In the middle of a toy robot stands a felt pen that draws its path. This part holds the pen on the vertical axis and lets it ride on the paper under its own weight.

Heights from the ground, mm. Below, a floor at 4.6 with a Ø10 hole; on it a guide ring, bore Ø13.3, up to height 10, with slots 3.0 wide at front and back. Above, a tube of bore Ø12.6 from height 33.5 up to a shoulder at 40.3. Motor ends leave 13.8 between them at height 15.

Pens are 9.0 to 9.8 across, about 15 g, and the barrel begins 6 to 20 from the nib. The nib must stay within 0.5 of the axis. Vertical float: at least 2. The pen must not drop out when the robot is lifted, nor lift the robot, 130 g, when pulled. Children swap pens daily. 60,000 a year.

A sleeve that slides in both guides gives the float. It is 33.2 mm long in a space of 35.7 mm, so it moves 2.5 mm. Acetal slides dry and makes a spring that stands many swaps, and one injection moulding holds everything. Two keys at the foot stop it from turning.

The pen's weight reaches the nib only while the sleeve is off the floor, for the sleeve grips the pen with more than its 0.15 N. A pen pushed in on the paper leaves the sleeve at the bottom and the nib without load. So the instructions must say: lift the robot, push the pen in until the nib stands about 1 mm below the wheels, and set the robot down. The sleeve then rises by 1 mm, and can follow the paper down as well as up.

Two ribs from 18 to 36 mm form a vee. A finger cut from the 1 mm wall presses the barrel into it at 24 mm, above the highest place where a barrel may begin. From the thinnest to the thickest pen the axis shifts 0.28 mm to either side. The sleeve's play adds about 0.15 mm at the nib.

The finger is 3 mm wide and 15 mm long to its nose, about 0.6 N/mm. With its nose at a radius of 3.6 mm, the thinnest pen would bend it by only 0.6 mm. At a friction of about 0.2 that holds the pen with 0.18 N, barely more than its own 0.15 N. Acetal kept bent for weeks loses about half its force, which would leave 0.09 N: that pen would drop out when the robot is lifted.

So the nose reaches in to a radius of 2.8 mm (`NOSE_R`). Bent by 1.4 to 2.4 mm, the finger gives 0.85 to 1.4 N and the pen slips at 0.4 to 0.7 N, below the robot's 1.3 N. Half of the lower figure, 0.2 N, still holds the thinnest pen. The thickest pen, left in for weeks, still spoils this: it brings the finger down to 0.71 N. A thinnest pen put in next lets the finger spring back by 0.97 mm, which takes off another 0.58 N. The 0.13 N left hold it with 0.06 N, and it drops out until the acetal has recovered. So the instructions must also say: take the pen out after drawing, and cap it. Thin pens need a test, also after a thick one has been left in.

The model, in build123d:

```python
"""Pen grip. A sleeve that holds the pen's barrel on the robot's axis. It slides freely in socket and tube, so that the pen's weight keeps the nib on the paper"""

import math
from build123d import *

DRAFT = 0.6
LEAD_IN = 0.3
PLAY = 0.1  # a side, where mouldings locate each other
FOOT_Z = 2.8
FLOOR_T = 1.8
FLOOR_Z = FOOT_Z + FLOOR_T
PEN_D = 9.4
GRIP_R = 6.55
GRIP_WALL = 1.0
GRIP_TOP = 37.8
GRIP_KEY_R, GRIP_KEY_W, GRIP_KEY_H = 7.1, 2.8, 2.5
VEE_W, VEE_Z, VEE_RAMP, VEE_ANGLES = 1.2, 18.0, 1.5, (45, 135)
FINGER_W, FINGER_SLIT, FINGER_ROOT = 3.0, 1.0, 9.0
NOSE_R, NOSE_Z, NOSE_LAND, NOSE_RAMP = 2.8, 24.0, 0.6, 3.0


def lean(height):
    """How far a drafted wall leans over that height."""
    return height * math.tan(math.radians(DRAFT))


def grip_r(z):
    return GRIP_R - lean(z - FLOOR_Z)


def section(*corners):
    """A half section from (radius, height) corners, to revolve about Z."""
    with BuildSketch(Plane.XZ) as sketch:
        Polygon(*corners, align=None)
    return sketch.sketch


foot, top = GRIP_R - GRIP_WALL, grip_r(GRIP_TOP) - GRIP_WALL
tip, low = NOSE_Z + NOSE_LAND / 2 + NOSE_RAMP, NOSE_Z - NOSE_LAND / 2 - NOSE_RAMP
with BuildPart() as sleeve:
    revolve(section((foot, FLOOR_Z), (GRIP_R, FLOOR_Z), (top + GRIP_WALL, GRIP_TOP), (top + LEAD_IN, GRIP_TOP), (top, GRIP_TOP - LEAD_IN)), Axis.Z)
    with Locations((0, 0, FLOOR_Z)):
        with PolarLocations(GRIP_KEY_R, 2, 90):
            Box(GRIP_KEY_R - GRIP_R + GRIP_WALL / 2, GRIP_KEY_W, GRIP_KEY_H, align=(Align.MAX, Align.CENTER, Align.MIN))
    # Two ribs make a vee, which keeps the pen within 0.3 of the sleeve's axis
    wall = top + GRIP_WALL / 2
    vee = section((PEN_D / 2, VEE_Z), (wall, VEE_Z - VEE_RAMP), (wall, GRIP_TOP - LEAD_IN), (top, GRIP_TOP - LEAD_IN), (PEN_D / 2, GRIP_TOP - LEAD_IN - VEE_RAMP))
    for angle in VEE_ANGLES:
        extrude(Rot(0, 0, angle) * vee, VEE_W / 2, both=True)
    # A finger between two slits presses the barrel into the vee with 0.85 to 1.4 N: the pen slips before the wheels lift, and the thinnest stays in when the acetal has relaxed, unless a thick pen was left in for weeks
    with BuildSketch(Plane.XZ):
        with Locations((0, FINGER_ROOT)):
            Trapezoid(FINGER_W + 2 * (FINGER_SLIT + lean(GRIP_TOP - FINGER_ROOT)), GRIP_TOP - FINGER_ROOT, 90 - DRAFT, rotation=180, align=(Align.CENTER, Align.MAX))
            Trapezoid(FINGER_W, tip - FINGER_ROOT, 90 - DRAFT, align=(Align.CENTER, Align.MIN), mode=Mode.SUBTRACT)
    extrude(amount=GRIP_KEY_R, mode=Mode.SUBTRACT)
    inside = grip_r(low) - GRIP_WALL + PLAY
    nose = section((inside, low), (inside, tip), (NOSE_R, tip - NOSE_RAMP), (NOSE_R, low + NOSE_RAMP))
    extrude(Rot(0, 0, -90) * nose, VEE_W / 2, both=True)

result = sleeve.part
```
